Please design the crosswise electrode for a small pressure array, two to a fingertip and forty a year in all.

The array is curved about an axis along the finger. Your electrode lies on a pressure-sensitive sheet whose outer face has a radius of 11.6 mm; the sheet is 13 mm round the curve and 10.5 along the finger. Under the sheet run three lengthwise electrodes, 2 mm wide with 2.5 mm gaps, centred on it. Each of your two electrodes has to cross all three and form cells of at least 5 mm². Leave 2 mm or more between the two, so that neighbouring cells stay separate. A thin wire is stuck to each with conductive epoxy, on one side only, clear of the sheet. The finger flexes and presses with up to 1.8 N, so the electrode has to bend with the rubber round it.

A foil or a printed track could crack as the rubber flexes, so I use silver-plated knit, 0.2 mm thick. It is laser-cut flat as a plain rectangle and bends round the arch when it's laid.

The width is 3 mm. Over a 2 mm electrode that gives cells of about 6 mm². Two bands with 2.5 mm between them take up 8.5 mm, which leaves 1 mm of sheet outside each.

The length round the curve is 14 mm. The three lengthwise electrodes span 3 × 2 + 2 × 2.5 = 11 mm, and the band starts within 0.2 mm of the first one's outer edge. On the other side it crosses the sheet's 1 mm margin and runs on for 1.9 mm, a bare tail for the wire. Keeping the tail on one side lets all the wires leave together.

CAD program (build123d, mm):

```python
"""Middle band, the crosswise electrode.
The origin is on the arch's axis, x runs along the finger, and the band is drawn centred on its own length.
In the array it sits 1.5 mm round the curve from the sheet's middle, toward its tail."""

import functools
import math
from build123d import *

FABRIC_T, STRIP_W, BAND_W, CELL_GAP = 0.2, 2, 3, 2.5
SHEET_MARGIN = 1  # each sheet stands out beyond the electrodes that it keeps apart
TAIL_L = 2  # each strip and band runs on past its sheet, to take its lead
ARRAY_W = 3 * STRIP_W + 2 * CELL_GAP
OVERHANG = SHEET_MARGIN + TAIL_L
ARCH_R = 11


def arch_layer(layer, width, length):
    """Fabric bent about the arch's axis: layer 0 has ARCH_R as its inner radius, and layer 3 lies on the sheet."""
    radius = ARCH_R + layer * FABRIC_T
    sweep_angle = math.degrees(width / (radius + FABRIC_T / 2))
    with BuildPart() as fabric:
        with BuildSketch(Plane(Rot(-sweep_angle / 2, 0, 0) * Rot(90, 0, 0))):
            with Locations((0, -radius - FABRIC_T / 2)):
                Rectangle(length, FABRIC_T)
        revolve(axis=Axis.X, revolution_arc=sweep_angle)
    return fabric.part


@functools.cache
def make_middle_band():
    return arch_layer(3, ARRAY_W + OVERHANG, BAND_W)


result = make_middle_band()
```
